- Hinge between a squeeze lever and the sliding jaw that it drives.
- All widths are taken from the jaw's middle plane.
- Jaw: a boss 13.1 mm wide, centred, with a 6 mm bore. It must turn freely through about 23°.
- Lever: two 2 mm cheeks with inner faces at 6.75 mm. The far hole is 6 mm. The near hole is 4.5 mm, countersunk at 90° to 6.5 mm, and nothing may stand proud there.
- Fitted from the far side, for good.
- Carries up to 5 kN square to its axis.
- Lives in damp, with little oil.
- Annual quantity: 10,000.

The pin must be fast in the lever yet free in the jaw, so it is a shouldered rivet. Its 5.85 mm stem runs in the 6 mm bore and the far cheek. The shoulder stops against the near cheek's inner face. The tail is spun until it fills the 4.5 mm hole and the countersink and finishes flush, and the spinning force never reaches the boss.

Shear is mild: 5000 N over two stem sections is 93 MPa, and the thinner tail sees 157 MPa. Bending is the harsher case. If the boss presses evenly along its width, the stem reaches about 570 MPa. That calls for a hardened stem with a soft tail. 23MnB4 gives both if the blank is hardened and tempered to 800 MPa, where it yields at about 640 MPa, and the tail alone is then softened by induction.

The blank is cold headed, with a 9 mm head 2 mm thick on the far side, and zinc plated before fitting. Its straight tail is 4.4 mm thick, to enter the near hole, and 2.6 mm long, to fill the hole and the countersink.

CAD program (CadQuery, mm):

```python
"""Pivot pin, as set: the blank's tail is still straight."""

import cadquery as cq

SHEET, LEVER_W = 2, 17.5
HOLE_PLAY = 0.15
HEAD_H = 2
PIN_HOLE, PIN_TAIL, PIN_HEAD = 6, 4.5, 9
SINK_D = 6.5  # the pivot pin's flush end
SINK_H = (SINK_D - PIN_TAIL) / 2


def rivet_section(hole, tail, head):
    """Head, stem and shoulder of a rivet, from its axis."""
    far, stem, shoulder = -LEVER_W / 2, (hole - HOLE_PLAY) / 2, LEVER_W / 2 - SHEET
    return [(0, far - HEAD_H), (head / 2, far - HEAD_H), (head / 2, far), (stem, far), (stem, shoulder), (tail / 2, shoulder)]


near = LEVER_W / 2
pin = (
    cq.Workplane("XZ")
    .polyline(rivet_section(PIN_HOLE, PIN_TAIL, PIN_HEAD) + [(PIN_TAIL / 2, near - SINK_H), (SINK_D / 2, near), (0, near)])
    .close()
    .revolve(360, (0, 0, 0), (0, 1, 0))
    .faces("<Z")
    .edges()
    .fillet(0.5)
)

result = pin
```
